An electric cabinet on castors fills the wedge between two gas boxes, and this part closes its rear and both flanks, between a floor plate whose underside is 70 mm above the ground and a roof whose underside is at 653 mm. Seen from behind, the cabinet's outline runs 386 mm along the left flank, turns 49°, crosses the rear for 513 mm, turns 69° and runs 472 mm along the right flank; at both front corners it meets the inner face of a 2 mm front skirt. Through the rear, centred 80 mm from the left corner and 585 mm above the ground, come a power feeder with a plug of 73 × 43 mm, water hoses and control cables, past a grommet that takes 5 mm all round; the feeder runs on inside along the rear and the right flank, the units need cooling air, and 300 are needed a year.

Three walls are needed at two odd angles. I laser-cut them as one blank of 2 mm DC01 and bend it twice, so the rear corners have no seams to weld and the folds stiffen the walls. The flanks spread towards the front, which lets the cabinet roll out from between its neighbours. Powder coat follows once the box is welded.

- **Ends:** each flank stops 2 short of the outline's corner, where it butts against the inside of the skirt.
- **Cable hole:** 110. The grommet leaves 100, and the plug measures √(73² + 43²) = 85 across its corners, so the feeder can be threaded ready-made.
- **Vents:** 40 slots of 76.4 × 9.5 open about 280 cm² at 340 to 500 above the ground. At 9.5 high they keep out a 12 mm test finger.
- **Ties:** two pairs of 6 mm holes, one in the rear and one in the right flank, hold the feeder at the height at which it enters.

CAD program (build123d, mm):

```python
"""Electric box back. Heights count from the ground; the plan's origin is the middle of the machine, round which the cabinets stand."""

import math
from build123d import *

UP = (0, 0, 1)
DOWN = (0, 0, -1)
OUT = (1, 0, 0)
BOTH = (-1, 1)
CUT = Mode.SUBTRACT
SHEET = 2


def sin(angle):
    return math.sin(math.radians(angle))


def cos(angle):
    return math.cos(math.radians(angle))


def swung(point, angle):
    """A point of the plan, turned about the origin."""
    return (point[0] * cos(angle) - point[1] * sin(angle), point[0] * sin(angle) + point[1] * cos(angle))


def spot(x, y, z, way=UP):
    """A place whose z axis points that way; on an upright face its y axis points up."""
    return Plane((x, y, z), x_dir=OUT if way[2] else (-way[1], way[0], 0), z_dir=way).location


def facet(a, b):
    """The upright face from a to b of the plan, seen from outside: x along it from a, y up from the floor, z outward."""
    return spot(*a, 0, (b[1] - a[1], a[0] - b[0], 0))


def each(outer, *inner):
    """Every inner place in every outer one."""
    return [a * b for a in outer for b in inner]


def oblong(u0, u1, v0, v1, r=0):
    return [(u0, v0, r), (u1, v0, r), (u1, v1, r), (u0, v1, r)]


def folded(line, t, r=None):
    """The section of a sheet that lies left of the line, bent with an inside radius of r, or else of t."""
    points, near, far, r = [Vector(*p[:2]) for p in line], [], [], r or t
    ways = [(b - a).normalized() for a, b in zip(points, points[1:])]
    for point, before, after in zip(points, ways[:1] + ways, ways + ways[-1:]):
        shift, turn = Vector(UP).cross(before + after) * (t / (1 + before.dot(after))), before.cross(after).Z
        radii = (0, 0) if abs(turn) < 1e-6 else (r + t, r) if turn > 0 else (r, r + t)
        near.append((point.X, point.Y, radii[0]))
        far.append((point.X + shift.X, point.Y + shift.Y, radii[1]))
    return near + far[::-1]


def slots(u0, u1, v0, v1, columns, rows, web):
    """A field of round-ended slots with webs between them."""
    du, dv = (u1 - u0 + web) / columns, (v1 - v0 + web) / rows
    return [oblong(u0 + i * du, u0 + (i + 1) * du - web, v0 + j * dv, v0 + (j + 1) * dv - web, (min(du, dv) - web) / 2) for i in range(columns) for j in range(rows)]


STEP = 72
SKIRT = 1190
BOX_BACK = 720
ELECTRIC_TOP = 655
ELECTRIC_PLAN = [(SKIRT, 176), (SKIRT, 330), (1055, 819), swung((1105, -319), STEP), swung((BOX_BACK, -286), STEP), (BOX_BACK, 136)]
BOX_BACK_VENTS = slots(40, 470, 340, 500, 5, 8, 12)
CASTOR_H = 70
CORNER = Rot(0, 0, STEP / 2)
BOX_BACK_FACE = facet(*ELECTRIC_PLAN[4:])
TRUNK_HOLE, TRUNK_HOLE_D = BOX_BACK_FACE * Pos(80, 585), 110  # the feeder's plug passes it beside the hoses and links


def seat(x, y, z, along, face=UP):
    """Where a bundle lies on a face: its x axis runs along the bundle, and its z axis points off the face."""
    return Plane((x, y, z), x_dir=along, z_dir=face).location


TIE = (6, 16)
FEEDER_TIES = [CORNER.inverse() * facet(a, b) * seat(u, 585, -SHEET, OUT, DOWN) for a, b, u in ((*ELECTRIC_PLAN[4:], 385), (ELECTRIC_PLAN[5], ELECTRIC_PLAN[0], 100))]


def outline(points):
    """A face from corners (u, v), or (u, v, radius) where the corner is round."""
    corners, runs = [Vector(*p[:2]) for p in points], []
    for k, point in enumerate(points):
        here = corners[k]
        back, ahead = (corners[k - 1] - here).normalized(), (corners[(k + 1) % len(points)] - here).normalized()
        radius, half = point[2] if len(point) > 2 else 0, back.get_angle(ahead) / 2
        reach = radius * cos(half) / sin(half)
        runs.append([here + back * reach, here + (back + ahead).normalized() * (radius / sin(half) - radius), here + ahead * reach] if radius else [here])
    edges = []
    for before, run in zip(runs[-1:] + runs, runs):
        if (run[0] - before[-1]).length > 1e-6:
            edges.append(Edge.make_line(before[-1], run[0]))
        if len(run) > 1:
            edges.append(Edge.make_three_point_arc(*run))
    return Face(Wire(edges))


def prism(points, start, end, plane=Plane.XY, mode=Mode.ADD):
    """Sketches the outline on the plane and extrudes it from start to end."""
    with BuildSketch(plane.offset(start), mode=Mode.PRIVATE) as sketch:
        add(outline(points))
    extrude(sketch.sketch, end - start, dir=plane.z_dir, mode=mode)


def rounds(d, start, end, *places, mode=Mode.ADD):
    """A cylinder from start to end along the z axis of each place, or of the origin."""
    with Locations(*places or [(0, 0)]), Locations((0, 0, (start + end) / 2)):
        Cylinder(d / 2, end - start, mode=mode)


def bore(d, start, end, *places):
    rounds(d, start, end, *places, mode=CUT)


def punch(outlines, place=Location(), depth=4):
    """Openings through a sheet whose outer face lies in the place's xy plane."""
    extrude([place * outline(points) for points in outlines], depth, dir=-Plane(place).z_dir, mode=CUT)


def tie_holes(place, t, *seats, size=TIE):
    """A pair of holes at each seat, through a piece that is t thick and stands at the place."""
    bore(size[0], -t, 0, *each(each([place.inverse()], *seats), *[Pos(0, side * size[1] / 2) for side in BOTH]))


ends = [Vector(ELECTRIC_PLAN[a]) + (Vector(ELECTRIC_PLAN[b]) - Vector(ELECTRIC_PLAN[a])).normalized() * (SHEET + 0.01) for a, b in ((3, 4), (0, 5))]
with BuildPart() as back:
    prism(folded([tuple(ends[0]), *ELECTRIC_PLAN[4:], tuple(ends[1])], SHEET), CASTOR_H, ELECTRIC_TOP - SHEET)
    punch(BOX_BACK_VENTS, BOX_BACK_FACE)
    bore(TRUNK_HOLE_D, -SHEET, 0, TRUNK_HOLE)
    tie_holes(CORNER.inverse(), SHEET, *FEEDER_TIES)

result = back.part
```
